A sheet shield with a small air valve has to be fixed to a tool's painted round column, without welding and at a height that can still be adjusted. A split collar carries it, and this is the half on the shield's side.

- Datum: the column's axis.
- Column: 51 mm across, vertical.
- Other half: similar in outline, with two M8 x 60 cap screws, 86 mm apart, whose heads seat 42.5 mm on the far side of the axis.
- Shield: its back lies 42.5 mm from the axis, held by two M5 screws 52 mm apart, level with the M8 screws. They enter by about 9 mm.
- Load: the shield and valve, under 1 kg, and an occasional knock or tug on a tube.
- Indoor hall; 60 a year.

The shield's distance sets the depth: the block reaches from the split out to 42.5 mm. In steel that much metal would weigh 1.2 kg. In 6061-T6 it is about 0.4 kg, and at 60 a year milling from bar needs no tooling.

The bore is 51 mm, like the column. The block stops 0.5 mm short of the axis, so with its partner there is a 1 mm gap and the screws clamp the tube before the halves touch. Friction holds it, and the height stays adjustable.

Each M8 screw reaches 17 mm into the thread, two diameters, which aluminium wants. The thread is 22 mm deep and its drilled hole runs right through, so chips fall out. The block is 128 mm long and leaves 21 mm outside each screw.

Two blind M5 threads, 12 mm deep, take the shield. The outer corners are rounded to 12 mm, because hands pass here.

The model, in build123d:

```python
"""Collar saddle."""

from build123d import *

G18, G14, G38, G12 = 9.73, 13.16, 16.66, 20.96  # ISO 228 pipe threads
PITCH = {4: 0.7, 5: 0.8, 6: 1, 8: 1.25, 10: 1.5, 12: 1.75, 16: 2, 20: 2.5, 22: 1.5, 24: 2, 25: 1.5, G18: 0.907, G14: 1.337, G38: 1.337, G12: 1.814}
MAST_D = 51
COLLAR_L = 128
COLLAR_H = 36
COLLAR_T = 42
COLLAR_SCREW = 43
CLAMP_GAP = 0.5
SHIELD_SCREW = 26
FRONT = Rot(90, 0, 0)
REAR = Rot(0, 0, 180) * FRONT
HIGH = (Align.CENTER, Align.CENTER, Align.MAX)


def mirrored(half):
    """A whole outline from its +x half."""
    return [*half, *[(-p[0], *p[1:]) for p in reversed(half) if p[0]]]


def outline(*corners):
    """A polygon in the open sketch; a corner (x, y, r) is rounded."""
    with BuildSketch(mode=Mode.PRIVATE) as shape:
        turn = sum(a[0] * b[1] - a[1] * b[0] for a, b in zip(corners, corners[1:] + corners[:1]))
        Polygon(*[c[:2] for c in (corners if turn > 0 else corners[::-1])], align=None)
        for x, y, r in (c for c in corners if len(c) > 2):
            fillet(shape.vertices().sort_by_distance((x, y, 0))[0], r)
    add(shape.sketch)


def holes(d, *spots):
    with Locations(*spots):
        Circle(d / 2, mode=Mode.SUBTRACT)


def drill(d, depth, *mouths, point=False):
    """Holes that go in along -z of each mouth; a blind one ends in the drill's point."""
    with Locations(*mouths):
        Cylinder(d / 2, depth, align=HIGH, mode=Mode.SUBTRACT)
        if point:
            with Locations((0, 0, -depth)):
                Cone(0, d / 2, 0.3 * d, align=HIGH, mode=Mode.SUBTRACT)


def tap_drill(d):
    return round(d - PITCH[d], 1)


def tap(d, depth, *mouths):
    """Blind tapped holes, drilled three pitches deeper than the thread."""
    drill(tap_drill(d), depth + 3 * PITCH[d], *mouths, point=True)
    drill(d, depth, *mouths)


def clamp_half(length, t, width, bore, screw, hole, corner):
    """Half of a split clamp for a tube along z; the split lies on y = 0."""
    with BuildPart() as half:
        with BuildSketch():
            outline(*mirrored([(length / 2, CLAMP_GAP), (length / 2, CLAMP_GAP + t, corner)]))
            holes(bore, (0, 0))
        extrude(amount=width / 2, both=True)
        drill(hole, t, *[Pos(s * screw, CLAMP_GAP + t, 0) * REAR for s in (-1, 1)])
    return half.part


with BuildPart() as saddle:
    add(clamp_half(COLLAR_L, COLLAR_T, COLLAR_H, MAST_D, COLLAR_SCREW, tap_drill(8), 12))
    drill(8, 22, *[Pos(s * COLLAR_SCREW, CLAMP_GAP, 0) * FRONT for s in (-1, 1)])
    tap(5, 12, *[Pos(s * SHIELD_SCREW, CLAMP_GAP + COLLAR_T, 0) * REAR for s in (-1, 1)])

result = saddle.part
```
